A plant monitor shows its readings on a character display, whose contrast is set on a small trimmer inside the base. This wall stands in front of that trimmer. Datum: middle of the wall's bottom edge seen from outside, x to the right, z up.

- Neighbouring walls: inner faces at x = ±66 mm. Their top edges are at z = 110, and this one should be level with them.
- It stands on the floor and is fixed to two frame plates, 2 mm thick, at x = ±58.
- Trimmer: knob 7.5 mm across with a 0.8 mm screwdriver slot, its axis square to the wall at x = 3.4, z = 13.8. The knob's face lies 15.6 mm behind the wall's inner face.
- Contrast must be adjustable with the box closed.
- No load from above. One a year.

A closed box and an adjustable trimmer call for an opening on the knob's axis. The wall is a plain rectangle of 2 mm card, 132 x 110 mm, and the laser cuts the opening along with the outline, so it lands on the axis without marking out.

The hole is 8 mm across, slightly more than the 7.5 mm knob. The whole knob can be seen from straight in front, which helps in finding a slot 15.6 mm behind the card. A small screwdriver still has room to tilt a little. The hole's lower edge is 9.8 mm above the floor, so the card below it stays whole. No lid or grommet is needed on a dry indoor prototype.

The model, in OpenSCAD:

```openscad
// Far wall, drawn flat: the brief's z is y here, and the card's thickness runs outward along z.

$fn = 96;

WALL = 2;
BASE_X = 136;
BASE_WALL_H = 110;
DRIVER_HOLE_D = 8;  // in the far wall, for a screwdriver to set the contrast
PITCH = 2.54;
BREADBOARD = [83, 55, 9];
BREADBOARD_AT = [8, 36];
COLUMNS = 30;
TRIMMER_HOLE = ["j", 11];
TRIMMER = 9.5;

// The x of a breadboard column, in a centred row.
function column_x(column) = (column - (COLUMNS + 1) / 2) * PITCH;

KNOB_X = BREADBOARD_AT[0] + column_x(TRIMMER_HOLE[1]);
KNOB_H = BREADBOARD[2] + TRIMMER / 2;  // above the floor

module wall() {
    linear_extrude(WALL)
        difference() {
            translate([-(BASE_X - 2 * WALL) / 2, 0])
                square([BASE_X - 2 * WALL, BASE_WALL_H]);
            translate([-KNOB_X, KNOB_H])
                circle(d = DRIVER_HOLE_D);
        }
}

wall();
```
